The output shaft of a flying mini servo: 0.65 N m, plus 65 N side pull on the horn. Datum: its lower end, z up; at neutral the pinion's axis lies on the −x side, and angles count from +x.

- Bearings: 5 × 8 × 2 from z = 3.4; 6 × 10 × 2.5 from z = 16.2.
- Pinion: 13 teeth, module 0.4, 25°, shift +0.4, 8.8 mm away, teeth z 8.4–12.35; reduction 31:13.
- Above it on that axis: a wheel 11.25 in diameter, z 12.35–15.65, lowered in last, with the output at neutral.
- Horn insert: shoulder at z = 19.05; shank 4.2 × 6.5, then a knurl 3.85 × 4.
- Sensor: 3 mm socket, z 0.4–3.0, with a sprung flat 0.98 from the axis, on the −x side at neutral.
- Travel must end at ±100°, on fixed blocks outside radius 4.2 and up to z = 8.15. Their flat faces lie parallel to the radii at ±100°, 1.2 mm beyond them.
- 50,000 a year; greased.

One piece joins wheel, journals, stop and sensor drive, so no joint between them adds play. 7075-T6 keeps it light; both journals are turned in one set-up, and the teeth are hobbed and hard anodised.

The wheel has 31 teeth and is 3.65 mm wide: 105 N, or 29 N/mm. Above it the shaft necks to 5.9 mm, 0.22 clear of the neighbouring wheel. The upper bearing needs a shoulder, but a 6.7 collar would block that wheel on its way down. A flat 3.04 mm from the axis lets it past at neutral.

The stepped bore grips the knurl inside the wheel, where the torque enters, and takes the plain shank, a sliding fit, inside the upper journal, where the side pull leaves.

Under the wheel a dog reaches 5.4 mm, with 1.5 mm fillets at its root. It is 2.4 mm wide, so it lands flat on the blocks at ±100°. The lower stub's flat lies 1.03 from the axis, so it springs the sensor's tongue by 0.05.

The part in FreeCAD (millimetres):

```python
"""Output gear. Its origin lies in the end of the stub; the heights named _Z count from the underside of the servo's case, 10 mm (OUTPUT_Z) lower. SPLINE_Z is the shoulder of the horn insert."""

import math

import FreeCAD as App
import Part
from FreeCAD import Vector


class Gear:
    def __init__(self, module, teeth, pressure_angle, shift, backlash):
        self.module = module
        self.teeth = teeth
        self.pressure_angle = pressure_angle
        self.shift = shift
        self.backlash = backlash


OUTPUT_WHEEL = Gear(0.4, 31, 25, -0.4, 0.04)


def tip_d(gear):
    return gear.module * (gear.teeth + 2 + 2 * gear.shift)


def root_d(gear):
    return gear.module * (gear.teeth - 2.5 + 2 * gear.shift)


class Bearing:
    def __init__(self, bore, outside, width):
        self.bore = bore
        self.outside = outside
        self.width = width


PUSH_FIT = 0.005
LEAD_IN = 0.15
SPLINE_Z = 29.05
SHANK_D, SHANK_L, SHANK_ROOM = 4.2, 6.5, 0.4  # the plain part, which passes the horn's pull to the upper bearing
KNURL_D = 3.8
KNURL_L = 4
LOWER_BEARING, UPPER_BEARING = Bearing(5, 8, 2), Bearing(6, 10, 2.5)  # MR85 below, MR106 above
LOWER_Z, UPPER_Z, GEAR_Z, GEAR_FACE = 13.4, 26.2, 18.4, 3.65
SHOULDER_D, NECK_D, COLLAR_D, COLLAR_T = 5.8, 5.9, 6.7, 0.3
COLLAR_FLAT = 3.04  # from the axis: at neutral it lets the neighbouring wheel down its pin
OUTPUT_Z, STUB_D, STUB_FLAT = 10, 3, 1.03  # the flatted stub that turns the potentiometer, tight in its socket
DOG_Z, DOG_R, DOG_W, DOG_FILLET = 15.65, 5.4, 2.4, 1.5  # the stop dog under the wheel


def polar(r, angle):
    return r * math.cos(angle), r * math.sin(angle)


def arc(start, middle, end):
    """The edge through three (x, y) points."""
    return Part.Arc(*(Vector(x, y, 0) for x, y in (start, middle, end))).toShape()


def line(start, end):
    """The straight edge between two (x, y) points."""
    return Part.LineSegment(Vector(*start, 0), Vector(*end, 0)).toShape()


def turned(outline):
    """The solid of revolution with this outline of (diameter, z)."""
    points = [Vector(d / 2, 0, z - OUTPUT_Z) for d, z in outline]
    face = Part.Face(Part.makePolygon(points + points[:1]))
    return face.revolve(Vector(0, 0, 0), Vector(0, 0, 1), 360)


def tooth_outline(gear, cut_to=None, tight=0.0):
    """Involute teeth with one on +x; cut_to turns their tips down, and tight takes that much off all round."""
    pressure = math.radians(gear.pressure_angle)
    pitch_r = gear.module * gear.teeth / 2
    base, root, tip = pitch_r * math.cos(pressure), root_d(gear) / 2, (cut_to or tip_d(gear)) / 2 - tight
    foot = max(base, root + 0.3 * gear.module)
    thickness = gear.module * (math.pi / 2 + 2 * gear.shift * math.tan(pressure)) - gear.backlash - 2 * tight

    def half(r):
        roll = math.acos(min(base / r, 1))
        return thickness / (2 * pitch_r) + math.tan(pressure) - pressure - math.tan(roll) + roll

    step, middle = 2 * math.pi / gear.teeth, (foot + tip) / 2
    gap = step / 2 - half(foot)
    edges = []
    for at in (k * step for k in range(gear.teeth)):
        floor = [polar(root, at + step / 2 + side * gap * 0.3) for side in (-1, 1)]
        knees = [polar(root + (foot - root) * 0.3, at + step / 2 + side * gap * 0.82) for side in (-1, 1)]
        edges += [
            arc(*(polar(r, at - half(r)) for r in (foot, middle, tip))),
            arc(polar(tip, at - half(tip)), polar(tip, at), polar(tip, at + half(tip))),
            arc(*(polar(r, at + half(r)) for r in (tip, middle, foot))),
            arc(polar(foot, at + half(foot)), knees[0], floor[0]),
            arc(floor[0], polar(root, at + step / 2), floor[1]),
            arc(floor[1], knees[1], polar(foot, at + step - half(foot))),
        ]
    return Part.Face(Part.Wire(edges))


def dog_outline():
    """The stop dog, with fillets that run out on the shaft; its straight back lies inside the shaft."""
    shaft_r, side = SHOULDER_D / 2, DOG_W / 2
    angle = math.asin((side + DOG_FILLET) / (shaft_r + DOG_FILLET))
    x, y = polar(shaft_r + DOG_FILLET, angle)  # centre of the fillet
    dx, dy = polar(DOG_FILLET, (angle + 2.5 * math.pi) / 2)
    upper = [polar(shaft_r, angle), (x + dx, y + dy), (x, side), (math.sqrt(DOG_R**2 - side**2), side)]
    lower = [(px, -py) for px, py in upper]
    return Part.Face(Part.Wire([
        line(upper[0], lower[0]),
        arc(*lower[:3]),
        line(lower[2], lower[3]),
        arc(lower[3], (DOG_R, 0), upper[3]),
        line(upper[3], upper[2]),
        arc(upper[2], upper[1], upper[0]),
    ]))


def gear_shaft_profile():
    """(diameter, z) of the output gear as turned: from the stub up to the wheel's rim, and from there up to the shaft's end."""
    lower, upper, tip = LOWER_BEARING.bore - PUSH_FIT, UPPER_BEARING.bore - PUSH_FIT, tip_d(OUTPUT_WHEEL)
    seat, wheel_top, collar = LOWER_Z + LOWER_BEARING.width, GEAR_Z + GEAR_FACE, UPPER_Z - COLLAR_T
    under = [(STUB_D - 4 * LEAD_IN, OUTPUT_Z), (STUB_D, OUTPUT_Z + 2 * LEAD_IN), (STUB_D, LOWER_Z - 2 * LEAD_IN), (lower - 4 * LEAD_IN, LOWER_Z - 2 * LEAD_IN),
             (lower, LOWER_Z), (lower, seat), (SHOULDER_D, seat), (SHOULDER_D, DOG_Z), (2 * DOG_R, DOG_Z), (2 * DOG_R, GEAR_Z), (tip, GEAR_Z)]
    over = [(tip, wheel_top), (NECK_D, wheel_top), (NECK_D, collar), (COLLAR_D, collar), (COLLAR_D, UPPER_Z), (upper, UPPER_Z),
            (upper, SPLINE_Z - 2 * LEAD_IN), (upper - 2 * LEAD_IN, SPLINE_Z)]
    return under, over


def socket_profile():
    """(diameter, depth) of the gear's stepped bore, which takes the horn insert's shank."""
    return [(SHANK_D + 2 * LEAD_IN, 0), (SHANK_D, LEAD_IN), (SHANK_D, SHANK_L + LEAD_IN), (KNURL_D, SHANK_L + SHANK_ROOM), (KNURL_D, SHANK_L + KNURL_L + SHANK_ROOM)]


under, over = gear_shaft_profile()
socket = [(d, SPLINE_Z - depth) for d, depth in socket_profile()]

# shaft with both journals
output = turned([(0, OUTPUT_Z), *under[:-4], (SHOULDER_D, GEAR_Z + GEAR_FACE), *over[1:], (0, SPLINE_Z)])

# wheel and stop dog
for sketch, z, to in ((tooth_outline(OUTPUT_WHEEL), GEAR_Z, GEAR_Z + GEAR_FACE), (dog_outline(), DOG_Z, GEAR_Z)):
    sketch.translate(Vector(0, 0, z - OUTPUT_Z))
    output = output.fuse(sketch.extrude(Vector(0, 0, to - z))).removeSplitter()

# socket of the horn insert
output = output.cut(turned([(0, SPLINE_Z), *socket, (0, socket[-1][1])]))

# flats on the stub and on the collar
for flat, z, to in ((STUB_FLAT, OUTPUT_Z, LOWER_Z - 2 * LEAD_IN), (COLLAR_FLAT, UPPER_Z - COLLAR_T, UPPER_Z)):
    output = output.cut(Part.makeBox(1, COLLAR_D, to - z, Vector(-flat - 1, -COLLAR_D / 2, z - OUTPUT_Z)))

result = output.removeSplitter()
Part.show(result)
```
